The dock and latch switches and their cables lie under the middle of a die cart's deck, and this cover closes the way to them. Measured back from the deck's front wall, it can rest on three cross bars, 40 mm wide and centred at 238, 608 and 978 mm, and on a 20 mm thick bulkhead from 1,178 to 1,198 mm, all level. The fixed floor on either side ends 107 mm from the middle. The push-pull beam always stands over some part of the cover, 62 mm above the bars; drawn back, it lies over 1,097 to 1,197 mm. Dies slide past 25 mm above the bars, a fitter may step anywhere with 1 kN, and it should come off with few tools; 20 a year.

The front end decides the thickness, because nothing supports the cover for the last 212 mm ahead of the first bar. A foot at the edge lifts the cover off the bars behind, as far back as its screws, so 10 mm plate dips there by about 4.5 mm, at 61 MPa over the bar and about 90 across the rear hand slot; 6 mm plate would dip by some 20 mm. At 10 mm it still lies 15 mm below the passing dies.

I make it one flat plate of S355, 1,198 × 210 mm, which leaves 2 mm to the floor on each side and 6 mm to the front wall. Laser cutting gives the outline and both hand slots, and zinc protects it from wet shoes.

Two countersunk M8 screws into the bulkhead hold the rear end. They also keep the front from tipping, since the cover reaches nearly a metre back from the first bar. With the beam drawn back they lie under it, where 52 mm is room for an angled 5 mm key. The cover weighs 19 kg, so two slots of 96 × 22 mm, each wide enough for four fingers, let two people raise its front end and draw it forward from under the beam, while its tail slides on the bars. Both slots lie ahead of its middle, 63 and 386 mm from the front wall against 605 mm, so it can't be lifted clear by them: once half of it is out over the front wall, the two take it by its edges.

The model, in build123d:

```python
"""Hatch. Its origin is at the front wall, in the middle of the underside, and x runs forward, so the piece lies at negative x. The sizes in x below count from the deck's rear edge."""

import math
from build123d import *

SIDES = (-1, 1)
DECK_T = 10
BULKHEAD_X = (965, 985)
HATCH_Y, HATCH_SLOTS, HATCH_SLOT, HATCH_SCREW_Y = 105, (1777, 2100), (96, 22), 60
WALL_X = (2163, 2175)
CLEAR = {3: 3.4, 4: 4.5, 5: 5.5, 6: 6.6, 8: 9, 10: 11, 12: 13.5, 16: 17.5, 20: 22}
SUNK_HEAD = {6: 13.44, 8: 17.92, 10: 22.4, 16: 33.6}


def mid(span):
    return (span[0] + span[1]) / 2


def size(span):
    return span[1] - span[0]


def both(width):
    return -width / 2, width / 2


def datum(u, v):
    """Sketch in the cart's own sizes, with this point as the piece's origin."""
    return Locations((-u, -v))


def rect(u, v, radius=0, mode=Mode.ADD):
    with Locations((mid(u), mid(v))):
        if radius:
            RectangleRounded(abs(size(u)), abs(size(v)), radius, mode=mode)
        else:
            Rectangle(abs(size(u)), abs(size(v)), mode=mode)


def slots(length, width, points, turn=0):
    with Locations(*points):
        SlotOverall(length, width, rotation=turn, mode=Mode.SUBTRACT)


def point_on(axis, along, u, v):
    return {"x": (along, u, v), "y": (u, along, v), "z": (u, v, along)}[axis]


def entries(axis, start, end, points):
    way = point_on(axis, math.copysign(1, end - start), 0, 0)
    return Locations(*[Plane(point_on(axis, start, u, v), z_dir=way).location for u, v in points])


ON_BASE = (Align.CENTER, Align.CENTER, Align.MIN)


def boss(axis, diameter, span, points=((0, 0),), mode=Mode.ADD):
    with entries(axis, *span, points):
        Cylinder(diameter / 2, abs(size(span)), align=ON_BASE, mode=mode)


def bore(axis, diameter, span, points=((0, 0),)):
    boss(axis, diameter, span, points, Mode.SUBTRACT)


def countersunk(axis, thread, span, points, sink=0):
    """A clearance hole over the span, countersunk for ISO 10642 at its start."""
    mouth = SUNK_HEAD[thread] / 2 + sink
    bore(axis, CLEAR[thread], span, points)
    with entries(axis, *span, points):
        Cone(mouth, thread / 2, mouth - thread / 2, align=ON_BASE, mode=Mode.SUBTRACT)


with BuildPart() as hatch:
    with BuildSketch(), datum(WALL_X[0], 0):
        rect((BULKHEAD_X[0] - 6, WALL_X[0] - 6), both(2 * HATCH_Y), 3)
        slots(*HATCH_SLOT, [(x, 0) for x in HATCH_SLOTS], 90)
    extrude(amount=DECK_T)
    countersunk("z", 8, (DECK_T, 0), [(mid(BULKHEAD_X) - WALL_X[0], s * HATCH_SCREW_Y) for s in SIDES])

result = hatch.part
```
